We bolt a printed PETG camera mount to a drone's flat plate with two M3 cap screws, and the plastic must not carry their preload. Design the piece that does, one at each screw.

Taking the plate's face as zero: the mount's floor is 5 mm thick there, with a reamed 5.0 mm bore right through. Above it is a well 7.4 mm wide, open to the rear, which is the only way in. The screw has a 5.5 mm head and is tightened to 0.5 N·m. It is dropped in blind through a hole about 25 mm above and has to find its way. The mount must not rattle under propeller vibration, and the piece must stay put when the screw is out. We need 600 a year.

The screw pulls about 0.5/(0.2 × 0.003) = 830 N, and that has to pass from head to plate through metal. A flanged sleeve turned from brass bar does it.

The body is 5.03 mm across, a light press in the 5.0 bore, so it stays in place without the screw. The bore is 3.4, the normal M3 clearance. The weakest section is the foot, where a 0.3 chamfer for pressing in leaves 6.3 mm²: 830/6.3 = 132 MPa, well within half-hard free-cutting brass at around 300.

Length sets the clamping. The body below the flange is 4.9 mm against a 5 mm floor, so the flange nips the plastic by 0.1 and then the foot lands on the plate. That nip can take several hundred newtons at first, so the screw is tightened again once the plastic has settled. The 7 mm flange, 1 thick, slides into the 7.4 well. A countersink to 4.4 guides the screw's tip and still leaves the 5.5 head a seat.

The part in FreeCAD (millimetres):

```python
"""Mount sleeve. An aircraft screw's head bears on the flange, and the other end on the aircraft's plate.

It is drawn upside down: z = 0 is the flange's face under the screw's head, and z runs down towards the plate.
"""

import FreeCAD as App
import Part
from FreeCAD import Vector

MOUNT_HOLE = 3.4  # M3 clearance (ISO 273)
MOUNT_SINK = 4.4  # leads the screw's tip in
MOUNT_PAD_Z = 5  # the well's floor
MOUNT_BORE = 5  # reamed
MOUNT_PRESS = 0.03
MOUNT_NIP = 0.1  # the flange presses that floor by this much when the sleeve lands on the plate
SLEEVE_CHAMFER = 0.3
FLANGE_D = 7
FLANGE_T = 1
MOUNT_SLEEVE_D = MOUNT_BORE + MOUNT_PRESS
MOUNT_SLEEVE_L = FLANGE_T + MOUNT_PAD_Z - MOUNT_NIP

sleeve = Part.makeCylinder(FLANGE_D / 2, FLANGE_T)
sleeve = sleeve.fuse(Part.makeCylinder(MOUNT_SLEEVE_D / 2, MOUNT_SLEEVE_L)).removeSplitter()
end_edges = [e for e in sleeve.Edges if abs(e.CenterOfMass.z - MOUNT_SLEEVE_L) < 1e-4]
sleeve = sleeve.makeChamfer(SLEEVE_CHAMFER, end_edges)
sleeve = sleeve.cut(Part.makeCylinder(MOUNT_HOLE / 2, MOUNT_SLEEVE_L + 1, Vector(0, 0, -0.5)))
# 90 degree countersink: as deep as it is wide beyond the hole
sleeve = sleeve.cut(Part.makeCone(MOUNT_SINK / 2, MOUNT_HOLE / 2, (MOUNT_SINK - MOUNT_HOLE) / 2))

result = sleeve.removeSplitter()
Part.show(result)
```
